Job: swing a rubber wiper lip over a model windscreen, driven by a small servo. 100 a year, two per model, used wet. Datum: servo axis, front face of the servo's horn, which stands 4.9 mm in front of the glass.

- Horn: tapers from 5.4 mm wide at the axis to 3.8 mm at 14 mm out, round end, 1.4 mm thick. Recess 4.6 mm across, 0.6 mm deep.
- Screw: 2 × 8 mm, head 3.8 × 1.66 mm. Its thread starts 1.4 mm behind the datum and is 6 mm deep.
- Lip: 34.5 × 1 mm, its middle 38 mm out, its held edge 5.7 mm from the glass.

The servo stalls at 125 N mm, with the tip perhaps blocked 57 mm out. When parked, one arm's tip lies 7.3 mm from the other's centre line, 17 mm out from that one's axis, and its centre line passes 8.1 mm from the other's axis. Keep 2 mm between them.

Torque shouldn't hang on one small screw. A pilot 4.4 mm across centres the arm in the horn's recess, and a fork from 11 mm outward grips the horn's tip with 0.2 mm play a side. The screw only clamps. Its head sinks into a 4.2 mm bore onto a 1.2 mm floor, which leaves 5.4 mm of thread.

With the tip blocked the fork takes up to 11.4 N and the hub 9.2 N. The 4 × 3 mm neck then sees 55 N mm, about 7 MPa. PETG carries that when the layers lie along the arm, so it is printed on its front face with pilot, fork and slot up.

The arm is 6.4 mm wide round the fork and 3.6 mm at the tip. Parked, that leaves 7.3 − 3.2 − 1.8 = 2.3 mm between the arms.

The lip sits in a slot 35 × 1.2 mm with a flared mouth. It has 0.1 mm play a side there, so cyanoacrylate holds it. Its floor lies 0.8 mm inside the 3 mm beam, at the asked distance from the glass.

The part in FreeCAD (millimetres):

```python
"""Wiper arm."""

import FreeCAD as App
import Part
from FreeCAD import Vector

SHEET_R = 1
EASE = 0.3
HORN_L = 14
HORN_ROOT_W = 5.4
HORN_TIP_W = 3.8
ARM_REACH, ARM_T, HUB_D = 57, 3, 7
NECK_W, NECK_END = 4, 6
SHOULDER_W, SHOULDER_START, SHOULDER_END = 6.4, 9, 20
TIP_W, TIP_START, BLEND_R = 3.6, 44, 1.5
FORK_START, FORK_H, FORK_PLAY = 11, 1.6, 0.2  # takes the horn's tip
PILOT_D, PILOT_H, PILOT_CHAMFER = 4.4, 0.5, 0.2  # centres the hub in the horn's recess
HUB_FLOOR, HUB_BORE = 1.2, 4.2  # the horn screw's head bears on this floor and clamps arm and horn on the spline
SLOT_X, SLOT_L, SLOT_W, SLOT_FLOOR = 38, 35, 1.2, 0.8  # holds the lip
HORN_SCREW_HOLE = 2.2


def horn_outline(play=0):
    root, tip = HORN_ROOT_W / 2 + play, HORN_TIP_W / 2 + play
    sides = Part.makePolygon([Vector(HORN_L, tip, 0), Vector(0, root, 0), Vector(0, -root, 0), Vector(HORN_L, -tip, 0)])
    end = Part.Arc(Vector(HORN_L, -tip, 0), Vector(HORN_L + tip, 0, 0), Vector(HORN_L, tip, 0)).toShape()
    return Part.Face(Part.Wire(sides.Edges + [end]))


stations = ((0, NECK_W), (NECK_END, NECK_W), (SHOULDER_START, SHOULDER_W), (SHOULDER_END, SHOULDER_W), (TIP_START, TIP_W), (ARM_REACH, TIP_W))
points = [Vector(r, -w / 2, -FORK_H) for r, w in stations] + [Vector(r, w / 2, -FORK_H) for r, w in reversed(stations)]
height = FORK_H + ARM_T
arm = Part.Face(Part.makePolygon(points + points[:1])).extrude(Vector(0, 0, height))
arm = arm.fuse(Part.makeCylinder(HUB_D / 2, height, Vector(0, 0, -FORK_H))).removeSplitter()
upright = [e for e in arm.Edges if e.BoundBox.ZLength > ARM_T]
arm = arm.makeFillet(BLEND_R, [e for e in upright if 0 < e.CenterOfMass.x < TIP_START + 0.01])
upright = [e for e in arm.Edges if e.BoundBox.ZLength > ARM_T]
arm = arm.makeFillet(SHEET_R, [e for e in upright if e.CenterOfMass.x > ARM_REACH - 0.01])

# fork round the horn's tip, which carries the torque, and from there on the lip's holder
arm = arm.cut(Part.makeBox(HUB_D + FORK_START, 2 * SHOULDER_W, FORK_H, Vector(-HUB_D, -SHOULDER_W, -FORK_H)))
arm = arm.cut(horn_outline(FORK_PLAY).extrude(Vector(0, 0, -FORK_H))).removeSplitter()

# slot with a flared mouth
side = [(SLOT_W / 2, SLOT_FLOOR), (SLOT_W / 2, EASE - FORK_H), (SLOT_W / 2 + EASE, -FORK_H)]
points = [Vector(SLOT_X - SLOT_L / 2, y, z) for y, z in [(-y, z) for y, z in side] + side[::-1]]
arm = arm.cut(Part.Face(Part.makePolygon(points + points[:1])).extrude(Vector(SLOT_L, 0, 0)))

arm = arm.makeChamfer(EASE, [e for e in arm.Edges if e.BoundBox.ZMin > ARM_T - 0.01])

pilot = Part.Face(Part.makePolygon([
    Vector(0, 0, 0),
    Vector(0, 0, -PILOT_H),
    Vector(PILOT_D / 2 - PILOT_CHAMFER, 0, -PILOT_H),
    Vector(PILOT_D / 2, 0, PILOT_CHAMFER - PILOT_H),
    Vector(PILOT_D / 2, 0, 0),
    Vector(0, 0, 0),
]))
arm = arm.fuse(pilot.revolve(Vector(0, 0, 0), Vector(0, 0, 1), 360)).removeSplitter()

arm = arm.cut(Part.makeCylinder(HORN_SCREW_HOLE / 2, height, Vector(0, 0, -FORK_H)))
arm = arm.cut(Part.makeCylinder(HUB_BORE / 2, ARM_T, Vector(0, 0, HUB_FLOOR)))

result = arm.removeSplitter()
Part.show(result)
```
